We need the switch for the boost stage of a 1100 W mains supply: one per unit, 100,000 a year.

- It blocks a 390 V bus and carries current peaks of about 17 A, plus ripple.
- Expected loss at the lowest mains voltage: 13 W, all into a heat sink.
- The sink's face is upright, with a 0.5 mm insulating sheet of about 3 W/(m·K) on it.
- An M3 thread in the sink, 20.7 mm above the circuit board, clamps the device.
- On the same face, the next device, 15.9 mm wide, is centred 18 mm to one side; a bridge rectifier's case begins 9 mm to the other.
- The leads are soldered into a 1.6 mm board directly below.
- The sink may reach 110 °C.

The insulating sheet decides the package. A TO-247 back covers 15.9 × 21 mm, so the sheet adds 0.0005 / (3 × 0.000334) = 0.5 K/W, or 6.5 K at 13 W. A TO-220, 10 × 16 mm, would double that. The TO-247 still leaves 2.1 mm to the next device and 1.05 mm to the rectifier's case.

I buy a 650 V, 47 A MOSFET with 90 nC of gate charge. The voltage leaves 260 V over the bus for switching spikes.

The clamp hole goes right through the 5 mm body. With the hole 20.7 mm up, the body ends 5.9 mm above the board, and the wide shoulders of the leads, which end 19.3 mm below the hole, clear the board by 1.4 mm. The three leads are 5.45 mm apart, 2.6 mm in front of the back face, and reach 1.5 mm through the board.

The part in CadQuery (millimetres):

```python
"""Boost MOSFET."""

import cadquery as cq

CLEAR_D = 3.4
LEAD_L = 3.1
SINK_H = 30
FIN_T = 1.0
FIN_PITCH = 3.3
FINS_ABOVE = 3
FIN_OFF = (CLEAR_D + FIN_T) / 2             # one gap is wider, for the screws
CLAMP_Z = SINK_H - FIN_T / 2 - (FINS_ABOVE - 1) * FIN_PITCH - FIN_OFF  # JEDEC TO-247: the leads' shoulders end 19.3 under the hole
LEADS = {  # diameter, and the places of pins 1, 2, ...
    "to247": (1.2, [(2.6, y) for y in (-5.45, 0, 5.45)]),
}
BODY_T = {"to247": 5}

kind = "to247"
width = 15.9
below = 14.8
above = 6.2

body = (
    cq.Workplane("XY", origin=(0, 0, CLAMP_Z - below))
    .box(BODY_T[kind], width, below + above, centered=(False, True, False))
)
hole = (
    cq.Workplane("YZ", origin=(0, 0, CLAMP_Z))
    .circle(CLEAR_D / 2)
    .extrude(BODY_T[kind])
)

d, pins = LEADS[kind]
leads = (
    cq.Workplane("XY", origin=(0, 0, -LEAD_L))
    .pushPoints(pins)
    .circle(d / 2)
    .extrude(LEAD_L + CLAMP_Z - below + 1)
)

result = body.cut(hole).union(leads)
```
